Spacer between two seal rings in the bore of an air valve. Air from a side window must pass through it to the spool in the middle.
- Bore: 13 mm, with a groove round it at the window, midway between the rings: 8.8 mm wide at the bore, 0.8 mm deep, with sloping sides. Spool: 9 mm, sliding through without touching.
- Holds the rings' faces 9.0 mm apart. Each face is a flat band from 11.3 to 12.9 mm diameter.
- Side window: 7 mm along the bore, midway between the rings, 11 mm high. The spacer may lie at any angle to it.
- Load: 69 N along the bore, from 10 bar on one ring.
- Greased, filtered air, -10 to +60 °C; the length must stay true.
- 15,000 a year, in a simple two-part tool.

Air needs openings all round while the load needs only a few feet, so the spacer is four struts on one thin hoop. Glass-filled PBT keeps its length in heat and grease, and 15,000 a year justify an injection mould.

The hoop sits at mid-length, 1.2 mm thick, with an inside diameter of 11 mm that clears the spool by 1 mm. The struts run both ways from it and taper by 0.5°, so the two mould halves part at the hoop and no slides are needed.

Each strut is 1.8 mm wide at the hoop and 1.72 mm at its end, where 0.76 mm of its depth bears on the ring. Four ends give 5.2 mm², so 69 N makes 13 MPa, which this plastic carries easily. The outside diameter of 12.9 mm lets the cage drop into the bore. Wider struts would block more of the window when one happens to lie across it.

The model, in CadQuery:

```python
"""Cage. Struts on a hoop: their ends lie in the bore and hold two seal rings apart."""

import math

import cadquery as cq

PORT_STEP = 22.5
CHAMBER = PORT_STEP / 2
RING_W = 2.25
CAGE_OD, CAGE_ID, HOOP, STRUT, STRUTS, DRAFT = 12.9, 11, 1.2, 1.8, 4, 0.5
CAGE_L = CHAMBER - RING_W

hoop = (
    cq.Workplane("XY")
    .circle(CAGE_OD / 2)
    .circle(CAGE_ID / 2)
    .extrude(HOOP / 2, both=True)
)

# Where the flanks of a strut meet the outer and inner circles
x_out = math.sqrt((CAGE_OD / 2) ** 2 - (STRUT / 2) ** 2)
x_in = math.sqrt((CAGE_ID / 2) ** 2 - (STRUT / 2) ** 2)

strut = (
    cq.Workplane("XY")
    .moveTo(x_in, -STRUT / 2)
    .lineTo(x_out, -STRUT / 2)
    .threePointArc((CAGE_OD / 2, 0), (x_out, STRUT / 2))
    .lineTo(x_in, STRUT / 2)
    .threePointArc((CAGE_ID / 2, 0), (x_in, -STRUT / 2))
    .close()
    .extrude(CAGE_L / 2, taper=DRAFT)
    .mirror("XY", union=True)
)

cage = hoop
for i in range(STRUTS):
    angle = 180 / STRUTS + i * 360 / STRUTS
    cage = cage.union(strut.rotate((0, 0, 0), (0, 0, 1), angle))

result = cage
```
